Two small wheels on a common shaft feed a lantern's flat cotton wick up and down, and hold it where it is left.

- The wick is 2 mm thick and runs in a flat tube, 2.2 mm inside, with a 0.38 mm wall.
- The shaft's axis is 6.2 mm from the inner face of the tube's far wall. Each wheel reaches in through a slot 1.5 mm wide and 8.5 mm high.
- The wheel passes along a 2.5 mm shaft, then goes on a knurled seat, 2.7 mm across and 1.5 mm long, up to a 3.2 mm collar.
- Torque per wheel: 0.05 N·m.
- It must grip the wick without cutting it, in warm kerosene.
- Two to a lantern, so 100,000 a year.

The wheel has to pinch the wick as well as drive it, since nothing else holds the setting. At 10 mm across, its teeth come within 1.2 mm of the far wall, so they press the 2 mm wick to little more than half its thickness.

Ten teeth, 1.1 mm deep, reach through the tube's wall. Their corners are rounded to 0.45 mm, so they dent the cotton and do not cut it. Where the wheel passes the tube's outer face it takes 6.9 mm of the slot's 8.5 mm.

It is blanked from 0.91 mm DC01 steel in a compound die, then tumbled and zinc-plated. That thickness leaves 0.3 mm on each side in the slot, which also keeps the shaft from wandering.

The 2.62 mm hole slips over the shaft and is pressed on the knurl with 0.08 mm of interference.

The model, in CadQuery:

```python
"""Star wheel."""

from math import cos, radians, sin
import cadquery as cq

THICK = 0.91
WHEEL_T = THICK
WHEEL_TEETH = (10, 5.4, 3.7, 0.45)  # count, outer and inner corner, rounding
WHEEL_SEAT_D = 2.7
KNURL_PRESS = 0.08
WHEEL_HOLE = WHEEL_SEAT_D - KNURL_PRESS


def polar(r, angle):
    return r * cos(radians(angle)), r * sin(radians(angle))


def star(count, outer, inner, rounding):
    """Corners of a toothed disc, each with its radius."""
    return [(*polar(inner if k % 2 else outer, k * 180 / count), rounding) for k in range(2 * count)]


teeth = WHEEL_TEETH
hole = WHEEL_HOLE
t = WHEEL_T

result = (
    cq.Workplane("XY")
    .polyline([c[:2] for c in star(*teeth)])
    .close()
    .extrude(t)
    .edges("|Z")
    .fillet(teeth[-1])
    .faces(">Z")
    .workplane(origin=(0, 0, t))
    .hole(hole)
)
```
